A conduit holder has to be gripped on a robot's round tool flange without drilling it. The upper half of the grip, with the holder's stem, exists; this is the half that closes it from below.

Work from the centre of the tool face. The flange is 160 mm h8 outside and 26 thick, and a fixed reducer case begins 29 mm behind the tool face. Nothing may stand in front of that face. The upper half is 25 thick, flush with the tool face. Its lugs end 1 mm above the centre line, and have 9 mm holes for M8 at 105 mm to each side, 12.5 behind the face. They reach 116 mm sideways.

The conduit pulls its holder with 290 N, 323 mm from the flange's axis, and the flange spins both ways. The grip must not slip. Spatter is heavy here. Order quantity: 1,500 a year.

To hold by friction alone, the half ring must close on the flange before it meets its partner. It ends 1 mm below the centre line, so 2 mm stay open between the halves and the screws' force goes into the grip. The bore is 160.05 mm. A laser strays by some tenths in plate this thick, so it leaves 1 mm of stock there, and the bore is then milled to size.

I laser cut it from 25 mm S235 plate, as thick as the upper half; that keeps it flush with the tool face and 4 mm off the reducer case. The ring is 15 mm thick. Its lugs are 16 mm thick and carry M8 threads at ±105 mm, drilled across the plate, so no nuts stick out where the tool turns.

The pull gives up to 290 × 0.323 = 94 N m. With 15 kN in each screw and a friction of 0.1, the two halves hold 2 × 30,000 × 0.1 × 0.08 = 480 N m. The part is tumbled and powder coated, with the bore and the threads masked: a coat of 0.06 to 0.1 mm would fill the bore's play, creep under the grip and jam the screws.

The model, in build123d:

```python
"""Lower clamp."""

from build123d import *

WAYS = {"+X": (1, 0, 0), "-X": (-1, 0, 0), "+Y": (0, 1, 0), "-Y": (0, -1, 0), "+Z": (0, 0, 1), "-Z": (0, 0, -1)}
CUT = Mode.SUBTRACT


def both(half):
    """An outline from its right half."""
    return [*half, *((-u, v) for u, v in reversed(half) if u)]


CLAMP_T = 25
CLAMP_D = 190
CLAMP_BORE = 160.05
CLAMP_LUG = 116
CLAMP_SCREW = 105
LOWER_CLAMP = both([(CLAMP_LUG, -17), (CLAMP_LUG, -1)])


def across(axis, at):
    """The plane square to an axis; outlines on it are (y, z), (x, z) or (x, y)."""
    return {"X": Plane.YZ.offset(at), "Y": Plane.XZ.offset(-at), "Z": Plane.XY.offset(at)}[axis]


def disc(axis, start, end, d, centres=((0, 0),), mode=Mode.ADD, bore=0):
    with BuildSketch(across(axis, start)) as section:
        with Locations(*centres):
            Circle(d / 2)
            if bore:
                Circle(bore / 2, mode=CUT)
    extrude(section.sketch, end - start, dir=WAYS["+" + axis], mode=mode)


def clamp_section(outline, side):
    with BuildSketch() as section:
        Circle(CLAMP_D / 2)
        with Locations((0, side * -99)):
            Rectangle(300, 200, mode=CUT)
        Polygon(*outline, align=None)
        Circle(CLAMP_BORE / 2, mode=CUT)
    return section.sketch


with BuildPart() as part:
    extrude(clamp_section(LOWER_CLAMP, -1), CLAMP_T)
    disc("Y", -18, 0, 8, [(x, CLAMP_T / 2) for x in (-CLAMP_SCREW, CLAMP_SCREW)], CUT)

result = part.part
```
